At each end of a test lane, a hydraulic buffer catches a runaway cart. It sits on a welded steel stand, and this is the upright piece that holds it. Sizes are from the middle of the top of the stand's base plate.

- The buffer's axis is level, 375 mm up. Its 70 mm body passes through the part.
- Its flange, 120 mm square and 15 mm thick, bears on the side facing the lane. Four M10 x 30 screws on a 90 mm square hold it, put in from that side.
- Force: 8.6 kN along the axis, away from the lane.
- Two upright gussets, 8 mm thick and 430 mm high, stand behind the part, centred 70 mm either side of the middle.
- The base plate is 300 mm wide.
- Outdoors; 20 a year.

The buffer pushes its flange against this plate, and the two gussets behind take the push. The plate therefore only has to bridge the 140 mm between them.

If the force acts along the screw lines, the moment is 4.3 kN x 25 mm = 108 N m. Above and below the hole, 48 mm of the flange's height is left. At 15 mm thick that has a section modulus of 1,800 mm³, so the stress is 60 MPa, low for S355. The thickness also gives the M10 screws 15 mm of thread, so no loose nuts are needed behind.

I laser-cut the plate 170 mm wide, which leaves 11 mm outside each gusset for a weld, and 450 mm high. The hole is 72 mm for the 70 mm body. The top corners are rounded to 10 mm. The threads are cut after welding, so that heat cannot pull them out of place.

The model, in build123d:

```python
"""Stand face, drawn lying down: Y is up from the top of the base plate, and the buffer's flange bears on z = 0."""

from build123d import *

SIDES = (-1, 1)  # left and right, or below and above
ON_BASE = (Align.CENTER, Align.CENTER, Align.MIN)
STAND_BASE = (300, 540, 10)
STAND_FACE = (170, 450, 15)
BUFFER_Z = 385
BUFFER_D = 70
BUFFER_BOLTS = 90
BUFFER_SEAT = (0, BUFFER_Z - STAND_BASE[2])
BUFFER_HOLES = [(i * BUFFER_BOLTS / 2, j * BUFFER_BOLTS / 2) for i in SIDES for j in SIDES]


def stand_face_outline():
    with BuildSketch() as outline:
        Rectangle(STAND_FACE[0], STAND_FACE[1], align=ON_BASE[1:])
        fillet(outline.vertices().group_by(Axis.Y)[-1], 10)
        with Locations(BUFFER_SEAT):
            Circle(BUFFER_D / 2 + 1, mode=Mode.SUBTRACT)
    return outline.sketch


with BuildPart() as face:
    extrude(stand_face_outline(), amount=STAND_FACE[2])
    with Locations(BUFFER_SEAT):
        with Locations(*BUFFER_HOLES):
            Hole(10 / 2)

result = face.part
```
